A panel is wanted to close the front of a lifter's hood, just behind the mast. It also holds a charging socket and two pull knobs that free the wheel brakes, one on each side; all three need 16.2 mm holes. The knobs are 30 mm across and reach 40 mm back. A clip for the control cord needs one M4 hole.

Measure y from the centre line and z from the deck. The hood's inside passes through y 248.5, z 1.5; y 248.5, z 141; y 162, z 194; and y 124, z 271.5, on both sides. At its foot a flange 1.5 mm thick turns in along the deck to y 228.5 and runs under the panel. Its four M4 nuts lie against the panel's back at y 237.5 each side, z 35 and 115.

A mast foot, 200 mm wide and 12 mm high, passes underneath. The mast stands 12 mm ahead, 200 mm wide. A cable duct 160 mm wide comes back through the panel's plane from z 245 up. The deck has M4 threads 12 mm behind the panel's front, at y 172 and 210 each side. On the right, a contactor 53 mm high stands 36 mm behind. 200 a year.

The mast hides the middle, so everything a hand must reach goes beside it. The knobs sit at y 150, which leaves 35 mm between knob and mast, and at z 125, so that their bodies pass above the contactor. The charging socket is on the left at y 190, z 85. The cord's clip is above the left knob, at y 130, z 175.5.

It is one 1.5 mm 5052 sheet, cut by laser and powder coated. The outline follows the hood's inside with 0.5 mm of play, so the hood slides over it. The lower edge stays 3 mm above the deck, which clears the hood's flanges by 1.5 mm. A notch 202 mm wide and 10 mm high, with its top 13 mm above the deck, clears the mast foot, and one 162 mm wide at the top clears the duct. The panel stays in one piece between them.

Two feet, 62 mm long, are bent back 20 mm on to the deck and take two M4 screws each. The hood is then held by four screws from the front, through 4.5 mm holes, and comes off while the panel and its wiring stay.

The model, in CadQuery:

```python
"""Front panel.

x runs forward, y to the left and z up from the floor: the deck is at z = 105, and the panel's front at x = 193.
"""

import math
import cadquery as cq

SIDES = (1, -1)  # left, right
CLEARANCE = {3: 3.4, 4: 4.5, 5: 5.5, 6: 6.6, 8: 9}
SKIN_T = 1.5  # all thin aluminium sheet, bent at a radius of one thickness
PANEL_HOLE = 16.2  # for 16 mm panel switches and sockets


def both(points):
    """The points on the left, then their images on the right."""
    return [(p[0], side * p[1], *p[2:]) for side in SIDES for p in points]


HALF_WIDTH = 250
TAIL = -76
RAIL_TOP = 105
CORNER_ANGLE = 49  # of the cut-off rear corners


def corner(along, inset=0):
    """A point of the left rear corner, measured from the side rail's bend and in from its outside."""
    c, s = math.cos(math.radians(CORNER_ANGLE)), math.sin(math.radians(CORNER_ANGLE))
    return -along * c + inset * s, HALF_WIDTH - along * s - inset * c


def corner_at(x, inset=0):
    """Where the left rear corner, moved in by inset, crosses x."""
    return corner((corner(0, inset)[0] - x) / math.cos(math.radians(CORNER_ANGLE)), inset)


CORNER_TURN = math.tan(math.radians(CORNER_ANGLE / 2))  # the bend's corner moves ahead by this much for each mm of inset
FOOT_T = 12
MAST_WIDTH = 200
MAST_LOW = RAIL_TOP + FOOT_T
DUCT_HALF = 80
DUCT_LOW = 350
HOOD_FRONT, HOOD_TOP, HOOD_FLANGE = 195, 378, 20
HOOD_PEAK = (60, 124, HOOD_TOP - SKIN_T)
HOOD_CREASE = (*corner_at(TAIL + SKIN_T, SKIN_T), 299)
HOOD_SHOULDER = (SKIN_T * CORNER_TURN, HALF_WIDTH - SKIN_T, 246)
HOOD_FOOT = (*HOOD_SHOULDER[:2], RAIL_TOP + SKIN_T)
HOOD_LUG_Z = 180
HOOD_LUG_HOLES = [(11, -40), (11, 40)]
HOOD_BOLTS = [(side * (HOOD_FOOT[1] - y), HOOD_LUG_Z + z) for side in SIDES for y, z in HOOD_LUG_HOLES]  # y, z
PANEL_X, PANEL_TAB = HOOD_FRONT - 2, (160, 222)  # the front panel
PANEL_BOLTS = both([(PANEL_X - 12, 172), (PANEL_X - 12, 210)])
CHARGE_SOCKET = (190, 190)  # y, z
RELEASE_AT = (150, 230)
CLIP_AT = (130, 270)
CLIP_REACH = 10.5
CLIP_BOLT = (CLIP_AT[0], CLIP_AT[1] + CLIP_REACH)

play, foot, duct = 0.5, MAST_WIDTH / 2 + 1, DUCT_HALF + 1
bend = 2 * SKIN_T  # outer radius
low = RAIL_TOP + bend  # the flat face ends where the tabs' bends begin
half = [(foot, MAST_LOW + 1), (foot, low), (HOOD_FOOT[1] - play, low), *[(y - play, z - play) for _, y, z in (HOOD_SHOULDER, HOOD_CREASE, HOOD_PEAK)],
        (duct, HOOD_PEAK[2] - play), (duct, DUCT_LOW - 1)]
face = (
    cq.Workplane("YZ", origin=(PANEL_X, 0, 0))
    .polyline(half + [(-y, z) for y, z in reversed(half)])
    .close()
    .extrude(-SKIN_T)
)

# One tab with its bend, drawn from the side
near, far = PANEL_TAB
bend_x, tail_x = PANEL_X - bend, PANEL_X - HOOD_FLANGE
diagonal = math.sqrt(0.5)
tab = (
    cq.Workplane("XZ", origin=(0, -near, 0))
    .moveTo(tail_x, RAIL_TOP)
    .lineTo(bend_x, RAIL_TOP)
    .threePointArc((bend_x + bend * diagonal, low - bend * diagonal), (PANEL_X, low))
    .lineTo(PANEL_X - SKIN_T, low)
    .threePointArc((bend_x + SKIN_T * diagonal, low - SKIN_T * diagonal), (bend_x, RAIL_TOP + SKIN_T))
    .lineTo(tail_x, RAIL_TOP + SKIN_T)
    .close()
    .extrude(far - near)
)

tab_holes = (
    cq.Workplane("XY", origin=(0, 0, RAIL_TOP))
    .pushPoints(PANEL_BOLTS)
    .circle(CLEARANCE[4] / 2)
    .extrude(SKIN_T)
)
switch_holes = (
    cq.Workplane("YZ", origin=(PANEL_X, 0, 0))
    .pushPoints([CHARGE_SOCKET, *[(side * RELEASE_AT[0], RELEASE_AT[1]) for side in SIDES]])
    .circle(PANEL_HOLE / 2)
    .extrude(-SKIN_T)
)
bolt_holes = (
    cq.Workplane("YZ", origin=(PANEL_X, 0, 0))
    .pushPoints([*HOOD_BOLTS, CLIP_BOLT])
    .circle(CLEARANCE[4] / 2)
    .extrude(-SKIN_T)
)

result = (
    face.union(tab)
    .union(tab.mirror("XZ"))
    .cut(tab_holes)
    .cut(switch_holes)
    .cut(bolt_holes)
)
```
